- Job: join a moulded polyurethane tyre to the output shaft of a vehicle's wheel gearbox.
- Datum: the shaft's axis, at the plane of the tyre's inner face. Outward is positive.
- Shaft: 45 mm diameter, shoulder at −4 mm, end at +16.5 mm, with a 14 × 9 × 20 mm key.
- A steel cap, 58 mm across and 6 mm thick, is screwed to the shaft's end and must clamp the hub against the shoulder.
- Tyre: 180 mm outside, 50 mm wide. It must not creep or peel off.
- Fixed screw heads on a 100 mm circle reach to −4.6 mm.
- Load: 3 kN radial, 100 N m peak, either way.
- The cap must not stand out past the tyre.
- Floor grit, dry indoor use; 800 a year.

The part is round apart from its keyway, so it is turned from a sawn slug of 6061-T6 and then broached.

A 17 mm web carries the load. Only a 64 mm boss reaches in to the shaft's shoulder at −4 mm, so the rest of the hub clears the fixed screw heads by 4.6 mm. The web's outer face stands 0.5 mm past the shaft's end, and the cap therefore clamps the hub.

At 100 N m the key pushes with 100 / 0.0225 = 4.4 kN on 20 × 3.5 mm of hub, or 64 MPa. Aluminium takes that.

The outside is dished 33 mm deep, which removes mass and sinks the cap well inside the tyre.

Under the tyre the rim rises from 148 to 165 mm diameter over its middle 40 mm. The polyurethane wraps both shoulders of this crown, so side loads don't rest on the bond alone.

CAD program (OpenSCAD, mm):

```openscad
// Wheel hub.

$fn = 192;

WHEEL_W = 50;
RIM_R = 74;
DISH_R = 64;
DISH_FLOOR_R = 53;
WEB_Z = 17;
BOSS_R = 32;
CROWN_R = 82.5;  // the tyre wraps round the rim's knurled crown
TYRE_LIP = 5;
AXLE_D = 45;
AXLE_SHOULDER = 4;
AXLE_KEY_W = 14;
LEAD_IN = 0.5;
eps = 0.01;

function unit(v) = v / norm(v);

// Corners (radius, z) or (radius, z, chamfer), with the chamfers cut.
function chamfered(points) =
    let (n = len(points))
    [for (k = [0 : n - 1])
        let (p = points[k], here = [p[0], p[1]])
        each len(p) > 2
            ? [for (q = [points[(k + n - 1) % n], points[(k + 1) % n]])
                here + p[2] * unit([q[0], q[1]] - here)]
            : [p]];

// A solid of revolution about z through (radius, z) or (radius, z, chamfer).
module turned(points) {
    rotate_extrude()
        polygon(chamfered(points));
}

// How far a hub's keyway reaches from the axis, DIN 6885.
function keyway_to(bore) = bore / 2 + 3.8;

module hub_keyway(bore, key_w, z0, z1) {
    translate([0, -key_w / 2, z0 - eps])
        cube([keyway_to(bore), key_w, z1 - z0 + 2 * eps]);
}

CROWN = [
    [RIM_R, TYRE_LIP],
    [CROWN_R, TYRE_LIP, 0.5],
    [CROWN_R, WHEEL_W - TYRE_LIP, 0.5],
    [RIM_R, WHEEL_W - TYRE_LIP]
];

// Axis z outward, inner face of the tyre at z = 0.
module wheel_hub() {
    bore = AXLE_D / 2 + 0.01;
    difference() {
        turned([
            [bore, -AXLE_SHOULDER, 1],
            [BOSS_R, -AXLE_SHOULDER, 1],
            [BOSS_R, 0],
            [RIM_R, 0],
            each CROWN,
            [RIM_R, WHEEL_W],
            [DISH_R, WHEEL_W, 1],
            [DISH_R - 2, WEB_Z + 6],
            [DISH_FLOOR_R, WEB_Z],
            [bore, WEB_Z, LEAD_IN]
        ]);
        hub_keyway(AXLE_D, AXLE_KEY_W, -AXLE_SHOULDER, WEB_Z);
    }
}

wheel_hub();
```
